This beam is the fixed end of a screw-driven scissor lift in a mobile robot; 500 a year. Take the screw's axis, at the beam's mid-plane, as datum. Two 15 mm pivot pins stand out sideways on the cross line through it, and their links' bushes begin 124.25 mm from the middle. From behind, a pair of 15 x 35 x 11 mm angular-contact bearings takes the screw's pull, up to 14 kN at stall, which the links return at 133 mm each side. Their cover plate needs four M5 threads in a 36 mm square. In front, a 28/24 mm tube round the screw pushes back with 3 kN. The chassis is 78 mm below, with M6 screws from beneath at (±85, ±14) and 5 mm dowels at (±85, 0). Two M5 posts rise at ±26, 17 mm behind the mid-plane. Cables need 40 mm of height above the chassis in the middle.

The pull enters in the middle and leaves at the ends, so this is a beam bent horizontally, and depth along the screw counts most. I make it 44 mm deep in 6061, milled with its outline and bearing seat in one holding, so the bore is square to the beam.

It is 32 mm high, growing to 54 round the bearings. The weakest section is through the bore: 7 kN x 123 mm over a net 6.6 cm³ is about 130 MPa at stall, roughly half of yield.

The bearings press forward on a shoulder with a 28 mm opening. Their seat is 21.5 mm deep for a 22 mm pair, so the cover clamps them. From the other side a 14 mm deep socket takes the tube, whose push goes straight back toward the bearings.

The pins press 22 mm into the ends. Two legs, 20 mm wide, reach down to the chassis at ±85 and leave 51 mm free under the boss.

The part in build123d (millimetres):

```python
"""Anchor beam. Carries the fixed lower pivots, the screw's thrust bearings and, opposite them, the stop tube."""

from typing import NamedTuple
from build123d import *

UP = (0, 0, 1)
DOWN = (0, 0, -1)
FRONT = (0, 1, 0)
SIDES = (1, -1)  # right, left
SEAT_Z = 48
PIVOT_Z = 126
LINK_T = 16
INNER_X = 108
LINK_PLAY = 0.25
SHAFT_D = 15
BUSH_FLANGE_T = 1
PIN_SEAT, PIN_PRESS = 22, 0.03
GUIDE_X = 85
BEARER_T = 20
ANCHOR_W = 44
BAR_H = 32
BOSS_H = 54
THRUST_D = 35
THRUST_W = 11
RETAINER_PITCH = 36
TUBE_D, TUBE_WALL, TUBE_SEAT, GLUE_GAP = 28, 2, 14, 0.1
REAR_REST = (26, -17)
OUTER_X = INNER_X + LINK_T + BUSH_FLANGE_T + LINK_PLAY
OUTER_BAR = 2 * (OUTER_X - BUSH_FLANGE_T - LINK_PLAY)
THRUST_SEAT = 2 * THRUST_W - 0.5  # the pair stands proud, so that the retainer clamps it
TUBE_BORE = TUBE_D - 2 * TUBE_WALL


def grid(across, along):
    """The four corners of a hole pattern."""
    return [(s * across / 2, e * along / 2) for s in SIDES for e in SIDES]


PITCH = {3: 0.5, 4: 0.7, 5: 0.8, 6: 1.0, 8: 1.25, 10: 1.5}
POINT = 0.3  # height of a drill's point, in diameters
LEAD_IN = 0.5


class Drilling(NamedTuple):
    """A hole: its mouth, its direction and how it is finished (drill, tap or ream)."""

    at: tuple
    along: tuple
    d: float
    depth: float
    finish: str = "drill"
    through: bool = False
    sink: float = 0  # diameter of a 90 degree countersink
    bore: tuple = (0, 0)  # diameter and depth of a counterbore

    @property
    def pilot(self):
        return round({"tap": self.d - PITCH.get(self.d, 0), "ream": round(self.d, 1) - 0.25}.get(self.finish, self.d), 2)

    @property
    def pilot_depth(self):
        return self.depth + (0 if self.through else {"tap": 3 * PITCH.get(self.d, 0), "ream": 0.5}.get(self.finish, 0))


def tapped(at, along, size, depth, through=False):
    return Drilling(at, along, size, depth, "tap", through)


def reamed(at, along, d, depth, through=False):
    return Drilling(at, along, d, depth, "ream", through, sink=round(d, 1) + 2 * LEAD_IN)


def turned(*profile):
    """A solid of revolution about z from (radius, z) corners."""
    with BuildPart() as part:
        with BuildSketch(Plane.XZ):
            Polygon(*dict.fromkeys(profile), align=None)
        revolve(axis=Axis.Z)
    return part.part


def drills(holes):
    """The rooms that these holes take."""
    rooms = []
    for h in holes:
        r, (bore_d, bore_depth) = h.d / 2, h.bore
        wide = bore_d / 2 or r
        mouth = [(h.sink / 2, 0), (wide, h.sink / 2 - wide)] if h.sink else [(wide, 0)]
        mouth += [(wide, bore_depth), (r, bore_depth)] if bore_d else []
        end = [(0, h.depth)] if h.through else [(h.pilot / 2, h.depth), (h.pilot / 2, h.pilot_depth), (0, h.pilot_depth + POINT * h.pilot)]
        rooms.append(Plane(h.at, z_dir=h.along) * turned((0, 0), *mouth, (r, h.depth), *end))
    return rooms


ANCHOR_SCREWS, ANCHOR_DOWELS = grid(2 * GUIDE_X, 28), [(s * GUIDE_X, 0) for s in SIDES]


def foot_holes(screws, dowels, z):
    return [*(tapped((x, y, z), UP, 6, 15) for x, y in screws), *(reamed((x, y, z), UP, 5.03, 9) for x, y in dowels)]


def pin_seats(length):
    """The press fits in both ends of a cross bar, whose pivot axis is x."""
    return [reamed((s * length / 2, 0, 0), (-s, 0, 0), SHAFT_D - PIN_PRESS, PIN_SEAT) for s in SIDES]


FOOT = SEAT_Z - PIVOT_Z


def bar_outline(half, radius=6.5):
    """A cross bar seen from behind, from the corners of its right half."""
    with BuildSketch() as blank:
        Polygon(*half, *((-x, z) for x, z in half[::-1]), align=None)
        end = max(x for x, _ in half)
        fillet(blank.vertices().filter_by(lambda v: abs(v.X) < end - 1 and abs(v.Y - FOOT) > 0.1), radius)
    return blank.sketch


ANCHOR_REAR_HOLES = [tapped((x, -ANCHOR_W / 2, z), FRONT, 5, 14) for x, z in grid(RETAINER_PITCH, RETAINER_PITCH)]
ANCHOR_FOOT_HOLES = foot_holes(ANCHOR_SCREWS, ANCHOR_DOWELS, FOOT)
ANCHOR_TOP_HOLES = [tapped((s * REAR_REST[0], REAR_REST[1], BOSS_H / 2), DOWN, 5, 12) for s in SIDES]
THRUST_SHOULDER_D, THRUST_RELIEF = 28, 2


def anchor_outline():
    end, h, boss, inner, outer = OUTER_BAR / 2, BAR_H / 2, BOSS_H / 2, GUIDE_X - BEARER_T / 2, GUIDE_X + BEARER_T / 2
    return bar_outline([(32, -boss), (50, -h), (inner, -h), (inner, FOOT), (outer, FOOT), (outer, -h), (end, -h), (end, h), (50, h), (32, boss)])


with BuildPart() as part:
    extrude(Plane.XZ * anchor_outline(), amount=ANCHOR_W / 2, both=True)
    r, shoulder, relief, seat, floor = THRUST_D / 2, THRUST_SHOULDER_D / 2, -THRUST_SEAT - THRUST_RELIEF, (TUBE_D + GLUE_GAP) / 2, TUBE_SEAT - ANCHOR_W
    add(Plane.XZ.offset(ANCHOR_W / 2) * turned((0, 0), (r + LEAD_IN, 0), (r, -LEAD_IN), (r, -THRUST_SEAT), (shoulder, -THRUST_SEAT), (shoulder, relief), (TUBE_BORE / 2, relief),
                                               (TUBE_BORE / 2, floor), (seat, floor), (seat, LEAD_IN - ANCHOR_W), (seat + LEAD_IN, -ANCHOR_W), (0, -ANCHOR_W)), mode=Mode.SUBTRACT)
    add(drills(ANCHOR_REAR_HOLES + ANCHOR_FOOT_HOLES + ANCHOR_TOP_HOLES + pin_seats(OUTER_BAR)), mode=Mode.SUBTRACT)

result = part.part
```
